The cover closes the gear side of a dividing head and carries its indexing parts. Heights are from the base's face, other distances from the crank axis.

- Base: four M6 threads at radius 87.5 mm, at 105°, 150°, 210° and 263° from straight up, towards the spindle nose.
- Tilting body: its 159.96 mm journal stands 3 mm proud of the base. Its gears sweep to radius 78 mm, up to height 17 mm.
- Plate sleeve: turns on a 30 mm journal, height 47 to 67 mm, below a 50 mm flange.
- Hole plate: 147 mm across, height 74 to 84 mm, locked by a radial M6 screw at height 78 mm.
- Input sleeve: 28 mm, pressed in from the rear, 30 to 153 mm out. Its axis is level, 42.4 mm below the crank axis, at height 40 mm.
- Gears 46 mm across run on both sleeves' axes, where these pass each other.
- Side load on the input shaft: 600 N, 230 mm out.
- Coolant and chips outside, daily oil inside.
- Oilers: four 8 mm ball oilers, pressed in from above, for both sleeves and both pairs of gears.
- 600 a year.

One rigid piece has to hold two crossing bearings and enclose the gears. That suits a cored sand casting in iron, with the seats bored afterwards.

The body is a tapered cup with walls of 7 to 8 mm and a 7.5 mm roof. Similar walls cool at a similar rate. A 160 mm bore, 18 mm deep, fits over the tilting journal and also clears the gears. In the roof, a hub gives the plate sleeve 19.9 mm of bearing.

The input sleeve sits in a side arm, 43 mm across at its end and thicker towards the cup. At the cup, 600 N × 161 mm over about 8,300 mm³ gives 12 MPa, low for cast iron.

All four screws are in the half that meets the base. The foot widens there to 98 mm radius, leaving 5 mm of iron outside the screw heads' seats and 13 mm under them.

The rim round the hole plate is only about 4 mm thick. A small boss gives the locking screw 12 mm of thread.

CAD program (build123d, mm):

```python
"""Gear cover. z runs along the crank axis, with the base's face at z = 85; +x is up at work, +y towards the spindle nose."""

from math import cos, radians, sin
from build123d import *

END_PLAY = 0.1
EDGE = 0.5
BLEND = 3
OILER_D = 8
OILER_SINK = 11.5
SIDE = 85
JOURNAL_D = 160
SPUR_W = 10
SPUR_Z = 89
RIM_R, CUP_R, COVER_TOP, FOOT_R, LUG_R, LUG_X, FOOT_TOP, WALL = 78, 83, 169, 89, 98, (-95, 1), 111, 8
COVER_SCREW_R, COVER_SCREW_AT, COVER_SEAT, COVER_SEAT_D = 87.5, (105, 150, 210, 263), 98, 11
HELICAL_M = 1.5
HELICAL_TEETH = 20
HELIX = 45
HELICAL_W = 14
INPUT_X, INPUT_Z = -HELICAL_M * HELICAL_TEETH / cos(radians(HELIX)), 125
ARM_D = 43
ARM_END = -153
ARM_IN = -30
QUILL_SEAT = 28
HUB_Z, HUB_TOP, HUB_BORE, GEAR_ROOM = INPUT_Z + HELICAL_W / 2 + END_PLAY, 152, 30, 103
LOCK_Z = 163
LOCK_Y = 86
HUB_OILER_Z = 144
ARM_OILER_Y = -105
PLATE_D = 147
PLATE_Z = 159
HIGH = (Align.CENTER, Align.CENTER, Align.MAX)
CUT = Mode.SUBTRACT
ALONG_X = Rot(0, 90, 0)
ALONG_Y = Rot(-90, 0, 0)


def polar(r, angle):
    return r * cos(radians(angle)), r * sin(radians(angle))


def half(line, blends=()):
    """The half section through points (diameter, z); blends are (number of the point, radius)."""
    with BuildSketch(Plane.XZ) as section:
        with BuildLine():
            Polyline([(d / 2, z) for d, z in line], close=True)
        make_face()
        for k, radius in blends:
            fillet(section.vertices().sort_by_distance((line[k][0] / 2, line[k][1], 0))[0], radius)
    return section.sketch


def rod(d, start, end, at=Location()):
    return at * Pos(0, 0, start) * Solid.make_cylinder(d / 2, end - start)


COVER_SCREWS = [polar(COVER_SCREW_R, a) for a in COVER_SCREW_AT]
INPUT_AXIS = Pos(INPUT_X, 0, INPUT_Z) * ALONG_Y
COVER_OILERS = [(Pos(CUP_R - 4, 0, HUB_OILER_Z) * ALONG_X, 67),  # plate sleeve and crank shaft
                (Pos(CUP_R - 3, 0, INPUT_Z) * ALONG_X, 10),  # helical gears
                (Pos(FOOT_R - 0.5, 0, SPUR_Z + SPUR_W / 2) * ALONG_X, 12),  # spur gears
                (Pos(INPUT_X + ARM_D / 2, ARM_OILER_Y, INPUT_Z) * ALONG_X, 10)]  # input shaft


def rims(piece, axis, level):
    """The outlines of the flat faces that lie across the axis at that level."""
    return ShapeList(face.outer_wire() for face in piece.faces().filter_by(axis).filter_by_position(axis, level - 0.01, level + 0.01))


def edges_at(piece, *points):
    return [piece.edges().sort_by_distance(at)[0] for at in points]


def cover_casting():
    """The outside of the cover: foot with its screw lug, cup, input arm and lock boss."""
    back, front = LUG_X
    with BuildPart() as foot:
        with BuildSketch(Plane.XY.offset(SIDE)) as plan:
            Polygon((back, 0), (back + 3, -LUG_R - 5), (front - 2, -LUG_R - 5), (front + 45, 0), (front - 2, LUG_R + 5), (back + 3, LUG_R + 5), align=None)
            Circle(LUG_R, mode=Mode.INTERSECT)
            Circle(FOOT_R)
            fillet(plan.vertices().filter_by(lambda v: v.X < FOOT_R - 1), BLEND + 1)
        extrude(amount=50)
        revolve(half([(0, 0), (2 * LUG_R + 20, 0), (2 * LUG_R + 20, FOOT_TOP - 1), (0, FOOT_TOP + LUG_R / 10)]), mode=Mode.INTERSECT)
        fillet([e for e in foot.edges() if e.bounding_box().min.Z > FOOT_TOP - 1 and e.bounding_box().max.Z < FOOT_TOP + 3], BLEND)
    with BuildPart() as arm:
        revolve(half([(0, ARM_END - 1.5), (ARM_D, ARM_END - 1.5), (ARM_D + 4.5, ARM_IN), (0, ARM_IN)], [(1, BLEND)]))
    with BuildPart() as casting:
        revolve(half([(0, SIDE + 5), (2 * CUP_R, SIDE + 5), (2 * RIM_R, COVER_TOP), (0, COVER_TOP)]))
        add(INPUT_AXIS * Rot(0, 0, 90) * arm.part)
        fillet(casting.edges(Select.NEW), 2 * BLEND)
        add(foot.part)
        fillet(casting.edges(Select.NEW), 2.5)
        with Locations(Pos(0, LOCK_Y, LOCK_Z) * ALONG_Y):
            Cone(9, 8, 16, align=HIGH)
        fillet(rims(casting, Axis.Y, LOCK_Y).edges(), BLEND / 2)
    return casting.part


def cover_room(stock=0):
    """The cored inside, less the hub of the plate sleeve, the inner end of the arm and the rib of an oil way."""
    roof = HUB_TOP - 1
    with BuildPart() as room:
        revolve(half([(0, SIDE - stock), (2 * (CUP_R - WALL) + 2, SIDE - stock), (2 * (CUP_R - WALL), FOOT_TOP), (2 * (RIM_R - WALL) + 2, roof),
                      (68, roof), (40, roof - 10), (38, HUB_Z - 2), (0, HUB_Z - 2)], [(3, 5)]))
        with BuildSketch(Plane.XZ.offset(-ARM_IN)):
            with Locations((INPUT_X, INPUT_Z + 20)):
                SlotCenterToCenter(40, ARM_D, rotation=90)
        extrude(amount=CUP_R, mode=CUT)
        with BuildSketch(Plane.YZ):
            with Locations((0, HUB_OILER_Z + 10)):
                SlotCenterToCenter(20, 2 * WALL, rotation=90)
        extrude(amount=CUP_R, mode=CUT)
    return room.part


with BuildPart() as cover:
    add(cover_casting())
    split(bisect_by=Plane.XY.offset(COVER_TOP), keep=Keep.BOTTOM)
    add(cover_room(), mode=CUT)
    add([rod(JOURNAL_D, SIDE, GEAR_ROOM), rod(42, GEAR_ROOM, HUB_Z), rod(HUB_BORE, HUB_Z, HUB_TOP)], mode=CUT)
    add([rod(52, HUB_TOP, PLATE_Z - 0.5), rod(PLATE_D + 1, PLATE_Z - 0.5, COVER_TOP)], mode=CUT)
    add([rod(QUILL_SEAT, ARM_END, ARM_IN, INPUT_AXIS), rod(2 * ARM_D, ARM_END - 5, ARM_END, INPUT_AXIS)], mode=CUT)
    for at in COVER_SCREWS:
        add([rod(6.6, SIDE, COVER_SEAT, Pos(*at)), rod(COVER_SEAT_D, COVER_SEAT, COVER_TOP, Pos(*at))], mode=CUT)
    add(rod(6, 65, 90, Pos(0, 0, LOCK_Z) * ALONG_Y), mode=CUT)
    add([rod(OILER_D, -depth, 2, at) for at, depth in COVER_OILERS], mode=CUT)
    with Locations([at * Pos(0, 0, 2) for at, _ in COVER_OILERS]):
        Cone(0, OILER_SINK / 2, OILER_SINK / 2, align=HIGH, mode=CUT)
    outlines = rims(cover, Axis.Z, SIDE) + rims(cover, Axis.Z, COVER_TOP) + rims(cover, Axis.Y, ARM_END)
    mouths = ((0, JOURNAL_D / 2, SIDE), (0, PLATE_D / 2, COVER_TOP), (INPUT_X, ARM_END, INPUT_Z + QUILL_SEAT / 2))
    chamfer([*outlines.edges(), *edges_at(cover, *mouths)], EDGE)
    chamfer(edges_at(cover, *[(*polar(COVER_SCREW_R + COVER_SEAT_D / 2, a), FOOT_TOP) for a in COVER_SCREW_AT]), EDGE)

result = cover.part
```
